Design the vertical shaft that carries and turns the head of a greeting robot. Heights are from the lower face of its lower bearing.

- Two bearings, 40 mm bore and 7 mm wide, at 0 to 7 and 22 to 29. Their inner rings are 44 mm across, and the head's weight rests on the upper one.
- A gear with a 40 mm bore is pushed on from below, between -23 and 0, and fixed by set screws.
- The head's flange has a 32 mm bore. It is slipped on from above, rests at 94 and reaches up to 157. One M5 screw from the front, at 149, locks it.
- The lead to the face runs up the middle and twists with the head; leave a way of at least 15 mm.
- Side push on the head: 80 N at 212. Torque: up to 5.8 N m.
- Production: 200 a year.

The lead has to pass through the axis, so the shaft is a tube with a 20 mm bore, turned from 6061 aluminium.

From the bottom up, each diameter serves one neighbour. The gear's seat is 39.95 mm, so that gear and bearings pass over it freely. The journal is 40.01 mm, a light press fit in both inner rings. At 29 a 44 mm shoulder rests on the upper inner ring and carries the head's weight; it stays no wider than the ring. At 94 it steps down to 31.95 mm, where the head's flange slips on and rests.

Strength is no issue. At the step at 94 the push gives 80 x 118 = 9.4 N m, and the 32 x 20 mm section has about 2,700 mm³: 3.5 MPa. At the top a 6 mm wall is left, enough for the M5 thread, which is tapped through the front wall only. The upper end is chamfered to lead the flange on.

The model, in build123d:

```python
"""Spigot."""

from build123d import *

HEAD_Z = 1381
HEAD_FLAT = 110
PLATE_T, SHEET_T = 5, 3
PRESS, SLIP, LEAD = 0.01, 0.05, 0.5
BASE_Z = 128
BASE_TOP = BASE_Z + PLATE_T
PILLAR_L = 130
DECK_Z = BASE_TOP + PILLAR_L
DECK_TOP = DECK_Z + SHEET_T
POST_L = 897
POST_END_T = 2
NECK_PLATE_T = 4
NECK_Z = DECK_TOP + POST_L + POST_END_T + NECK_PLATE_T
NECK_BEARING = (40, 52, 7, 44)  # 6808
NECK_SPACER = (49, 15)
NECK_SPAN = 2 * NECK_BEARING[2] + NECK_SPACER[1]
SPIGOT_BORE = 20
SPIGOT_D = 44
SPIGOT_SEAT = 32
HEAD_FLANGE_T = 8
HEAD_BOSS_D = 42
HEAD_BOSS_L = 55
HEAD_PLAY = 0.2
HEAD_FLOOR = HEAD_Z - HEAD_FLAT - NECK_Z
FLANGE_SCREW_Z = 47
GEAR_Z = -23


def drill(places, d, depth=None):
    """Holes through the sketch or part that is being built."""
    with Locations(*places):
        if depth is None:
            Circle(d / 2, mode=Mode.SUBTRACT)
        else:
            Hole(d / 2, depth)


def lathe_section(*corners):
    """Half a section from corners (diameter, z), or (diameter, z, chamfer)."""
    points = [Vector(c[0] / 2, c[1]) for c in corners]
    cut = []
    for k, (corner, p) in enumerate(zip(corners, points)):
        cut += [p + (q - p).normalized() * corner[2] for q in (points[k - 1], points[(k + 1) % len(points)])] if len(corner) > 2 else [p]
    return Plane.XZ * Face(Wire.make_polygon(cut))


FLANGE_SEAT = Pos(0, -HEAD_BOSS_D / 2 + HEAD_PLAY / 2, FLANGE_SCREW_Z) * Rot(90, 0, 0)

seat, journal, top = NECK_BEARING[0] - SLIP, NECK_BEARING[0] + PRESS, SPIGOT_SEAT - SLIP
under, end = HEAD_FLOOR - HEAD_FLANGE_T, HEAD_FLOOR + HEAD_BOSS_L
with BuildPart() as spigot:
    revolve(lathe_section((SPIGOT_BORE, GEAR_Z, LEAD), (seat, GEAR_Z, LEAD), (seat, 0), (journal, 1), (journal, NECK_SPAN), (SPIGOT_D, NECK_SPAN), (SPIGOT_D, under, LEAD),
                          (top, under), (top, end, 2 * LEAD), (SPIGOT_BORE, end, LEAD)), Axis.Z)
    drill([Pos(0, 0, HEAD_FLOOR) * FLANGE_SEAT], 5, HEAD_BOSS_D / 2)

result = spigot.part
```
